We need the piece by which a 33.6 kg outdoor inverter hooks onto its wall bracket. Measure from the wall's face, the bracket's shelf top and the middle.

The shelf is 316 mm wide and lies 8 to 22 mm off the wall. At each end stands a guide; the guides' inner faces are 326 apart, and their rear edges 6.5 off the wall. Whatever hooks behind shelf and guides must stay 4 mm clear of the wall. Two M4 threads in the shelf, at ±140 and 13 off the wall, take locking screws from above.

On the inverter, the piece joins the flat sides of the air duct, 415 apart outside. They have M4 nuts 41 off the wall, 10 and 32 below the shelf top. A rear cover begins 45 below it.

The inverter is lowered on by hand, outdoors. Yearly need: 20,000.

The weight is 330 N, and it all hangs on one edge. I make a wide U of 2 mm galvanised steel: a web behind the shelf, an ear along each side of the duct, and a lip bent forward over the shelf.

The web lies 4 to 6 mm off the wall, so it passes the guides with 0.5 mm to spare. The lip is 322 long, 2 mm short of each guide. Even if it bears only at its front edge, 17 mm from the web, the bend sees 330 x 17 / (322 x 2² / 6) = 26 MPa, which mild steel carries easily.

Web and ears are 44 high, which gives the ears room for both rows of screws and stops 3 mm above the rear cover. Reliefs at the lip's ends keep its bend from tearing the web. Slots of 10 x 5.5 let the locking screws find their threads wherever the inverter lands between the guides.

It is pierced and blanked, then bent, then powder coated for outdoors.

CAD program (build123d, mm):

```python
"""Hanger. Its top lip rests on the wall bracket between the guides, and its web hooks behind them.

x runs from the middle, y toward the wall, whose face is at y = 279, and z up, with the shelf's top at z = 590.
"""

from build123d import *

SHEET = 2  # hanger and wall bracket
WIDE = {3: 4, 4: 5, 5: 6}  # clearance holes across bends and in long patterns
WIDTH = 422
DEPTH = 279
TUB_INSET = 3.5
TUB_W = WIDTH - 2 * TUB_INSET
SIDE_X = TUB_W / 2
SHROUD_Y = 254
EAR_Y, EAR_SCREW_Y = 222, 238
RIB_W = 34
HANGER_Z, HANGER_SCREWS = (548, 592), (558, 580)
WALL_GAP = 4  # the hanger's web stands so far clear of the wall
RIB_Y = DEPTH - WALL_GAP
BRACKET_Y = 257
GUIDE_X = 164
LOCK_SCREWS = [(x, (BRACKET_Y + RIB_Y) / 2) for x in (-140, 140)]
LOCK_SLOT = (10, 5.5)


def folded(plane, line, thickness):
    """The section of a sheet whose middle follows the line, bent with an inside radius of one thickness."""
    with BuildSketch(plane) as section:
        with BuildLine():
            FilletPolyline(*line, radius=1.5 * thickness)
        trace(line_width=thickness)
    return section.sketch


EAR_R = 6
BACK_COVER_HALF = [
    (SIDE_X + SHEET / 2, EAR_Y),
    (SIDE_X + SHEET / 2, RIB_Y - SHEET / 2),
    (SIDE_X + SHEET / 2 - RIB_W, RIB_Y - SHEET / 2),
    (SIDE_X + SHEET / 2 - RIB_W, SHROUD_Y + SHEET / 2),
]
HANGER_LINE = [(-x, y) for x, y in BACK_COVER_HALF[:2]] + BACK_COVER_HALF[1::-1]
HANGER_LIP_L = 2 * GUIDE_X - 3 * SHEET

low, high = HANGER_Z
with BuildPart() as hanger:
    extrude(folded(Plane.XY.offset(low), HANGER_LINE, SHEET), amount=high - low, dir=(0, 0, 1))
    fillet(hanger.edges().filter_by(Axis.X).group_by(Axis.Y)[0], EAR_R)
    with Locations((0, RIB_Y, high)):
        Box(HANGER_LIP_L + 3 * SHEET, 3 * SHEET, 6 * SHEET, mode=Mode.SUBTRACT)  # bend reliefs
    lip = [(RIB_Y - SHEET / 2, high - 3 * SHEET), (RIB_Y - SHEET / 2, high - SHEET / 2), (BRACKET_Y, high - SHEET / 2)]
    extrude(folded(Plane.YZ, lip, SHEET), amount=HANGER_LIP_L / 2, both=True)
    with BuildSketch(Plane.XY.offset(high)), Locations(*LOCK_SCREWS):
        SlotOverall(*LOCK_SLOT)
    extrude(amount=-SHEET, mode=Mode.SUBTRACT)
    with BuildSketch(Plane.YZ):
        with Locations(*[(EAR_SCREW_Y, z) for z in HANGER_SCREWS]):
            Circle(WIDE[4] / 2)
    extrude(amount=WIDTH, both=True, mode=Mode.SUBTRACT)

result = hanger.part
```
